Under the stem packing of a steam valve we need a piece that guides the stem, gives the packing a floor, and offers a seat that the rising pilot can close when the valve is fully open.

It goes into the bonnet from below. Datum is the flat lower face of the bonnet's stuffing box, 104 mm across, with a 68 mm bore going up. The packing starts 50 mm above the datum. The stem is 48 mm. The pilot has a 45° cone that widens downward from 48 to 62 mm, and at full lift its 48 mm edge is 10.75 mm below the datum.

A hard pull on the wheel presses the pilot up with 77 kN. Steam reaches 350 °C. The bonnet is a steel casting in which we cannot cut a thread of this size. Plan for 300 a year.

The upward push decides the shape. An 88 mm head bears on the lower face of the stuffing box, so 77 kN goes into the casting over 2,450 mm², at 31 MPa, and not through the joint that holds the bush.

That joint is a weld, since no thread can be cut here. The 104 mm face leaves an 8 mm ledge round the head for it, and the parts are preheated.

The bush is turned from 13Cr stainless bar, for a seat that resists steam. The seat is a 45° cone 5 mm high in the head's underside, 48.5 to 58.5 mm across. Its projected area is 840 mm², which gives 92 MPa.

Above the head, a 67.9 mm shank fills the bore for 50 mm and ends as the packing's floor. The 48.5 mm bore guides the stem over 61 mm with 0.25 mm of play all round.

CAD program (CadQuery, mm):

```python
"""Backseat bush."""

import cadquery as cq

BOX_BORE = 68
STEM_D = 48
BUSH_D, BUSH_HEAD, BUSH_L, BUSH_BORE, BACKSEAT_H = 88, 16, 50, STEM_D + 0.5, 5

# Welded in, as the mill cuts no thread of this size
r, shank = BUSH_BORE / 2, BOX_BORE / 2 - 0.05
bush = (
    cq.Workplane("XZ")
    .polyline([
        (r, BACKSEAT_H - BUSH_HEAD),
        (r + BACKSEAT_H, -BUSH_HEAD),
        (BUSH_D / 2, -BUSH_HEAD),
        (BUSH_D / 2, 0),
        (shank, 0),
        (shank, BUSH_L),
        (r, BUSH_L),
    ])
    .close()
    .revolve(360, (0, 0, 0), (0, 1, 0))
    .faces("<Z").edges(cq.selectors.RadiusNthSelector(-1)).chamfer(1)
    .faces(">Z").edges(cq.selectors.RadiusNthSelector(-1)).chamfer(1)
)

result = bush
```
